Oil pressure opens the thumb of a child's prosthetic hand. Design the soft actuator that turns pressure into a straight push with no sliding seal.

- It sits on one axis between a fixed groove and a moving plate. Measure from the groove's floor.
- Groove: 24.6 mm inside and 27.4 mm outside diameter, 3.4 mm deep, for bonding.
- Plate: 27 mm across, flat, at 16.7 mm when the hand is shut and 24.8 mm when open. In its middle is a recess, 8.3 mm wide and about 1.3 mm deep. Bond to it.
- Push 28 N at the far end with no more than 45 kPa.
- Room: the housing's inner radius is 18.9 mm at 21.7 mm from the floor, and larger nearer the groove. Two flat catches stand 18.2 mm from the axis, 4 to 12 mm from the floor.
- Fluid: silicone oil. A press on a blocked hand makes 0.22 MPa. The test is at 0.26 MPa, with the piece clamped in a nest of its own form.
- Thousands of strokes in damp surroundings. 40 a year.

Silicone oil rules out silicone rubber, which it swells. Polyether polyurethane of 85 Shore A stands oil and damp, and can be moulded thin.

With an estimated 0.45 N/mm, the folds take 3.6 N over the 8.1 mm stroke. 28 and 3.6 N at 45 kPa need 702 mm², so the effective diameter is 30 mm (707 mm²). The crests then measure 35.2 mm and clear the catches by 0.6 mm. A press on a blocked hand swells them further, and has to be tried.

Four folds share the stroke at 2 mm each. They are 4.6 mm deep with a 0.6 mm wall. The inside goes from 12.4 mm radius at the neck to 17 mm at a crest, so it stretches 37% as it is stripped off a solid core. Deeper folds would be softer but harder to strip.

The collar is 1.2 mm thick and leaves 0.1 mm of glue on each face of the groove. The closed end is 1 mm thick, with a low cone that centres it. The free length is 17 mm, so it is pressed by 0.3 mm onto the plate's glue.

CAD program (OpenSCAD, mm):

```openscad
// Output bellows.

$fn = 96;

EDGE_BREAK = 0.3;
// on the wall's middle line; the far end is closed
DIAMETER = 30;
DEPTH = 4.6;
PITCH = 3;
COUNT = 4;
BEND = 0.7;
BELLOWS_WALL = 0.6;
BELLOWS_END = 1;
STUB_D = 8;  // a low cone on the closed end centres it
STUB_L = 1.2;
COLLAR_L = 4;
COLLAR_T = 1.2;
GROOVE_DEPTH = 3.4;
BEND_STEPS = 8;  // facets in half a bend

root = (DIAMETER - DEPTH) / 2;
crest = (DIAMETER + DEPTH) / 2;
half = BELLOWS_WALL / 2;
end = COLLAR_L + COUNT * PITCH;
bellows_length = end + BELLOWS_END;
collar_bore_r = (DIAMETER - DEPTH - BELLOWS_WALL) / 2;
collar = collar_bore_r + COLLAR_T;

span = [DEPTH - 2 * BEND, PITCH / 2];  // between the centres of two bends
slope = atan2(span.y, span.x) - asin(2 * BEND / norm(span));

function arc(centre, r, from, to, steps) =
    [for (i = [0 : steps]) let (a = from + (to - from) * i / steps) centre + r * [cos(a), sin(a)]];

// A bend at the root; the first and the last are only half a bend.
function root_bend(k, r) =
    arc([root + BEND, COLLAR_L + k * PITCH], r,
        k == 0 ? 180 : 270 - slope,
        k == COUNT ? 180 : 90 + slope,
        k == 0 || k == COUNT ? BEND_STEPS : 2 * BEND_STEPS);

function crest_bend(k, r) =
    arc([crest - BEND, COLLAR_L + (k + 0.5) * PITCH], r, slope - 90, 90 - slope, 2 * BEND_STEPS);

// One side of the folded wall, from the collar to the closed end.
function folds(offset) = [
    for (k = [0 : COUNT]) each concat(
        root_bend(k, BEND - offset),
        k < COUNT ? crest_bend(k, BEND + offset) : []
    )
];

// The outline of the low cone that centres a bellows, from its foot to the axis.
function stub(face) = [
    [STUB_D / 2, face],
    [STUB_D / 2 - 1.5 * STUB_L, face + STUB_L],
    [0, face + STUB_L]
];

inside = folds(-half);

module bellows_profile() {
    polygon(concat(
        [
            [collar_bore_r, 0],
            [collar - EDGE_BREAK, 0],
            [collar, EDGE_BREAK],
            [collar, GROOVE_DEPTH]
        ],
        folds(half),
        [[root + half, bellows_length]],
        stub(bellows_length),
        [[0, end]],
        [for (i = [len(inside) - 1 : -1 : 0]) inside[i]]
    ));
}

rotate_extrude() bellows_profile();
```
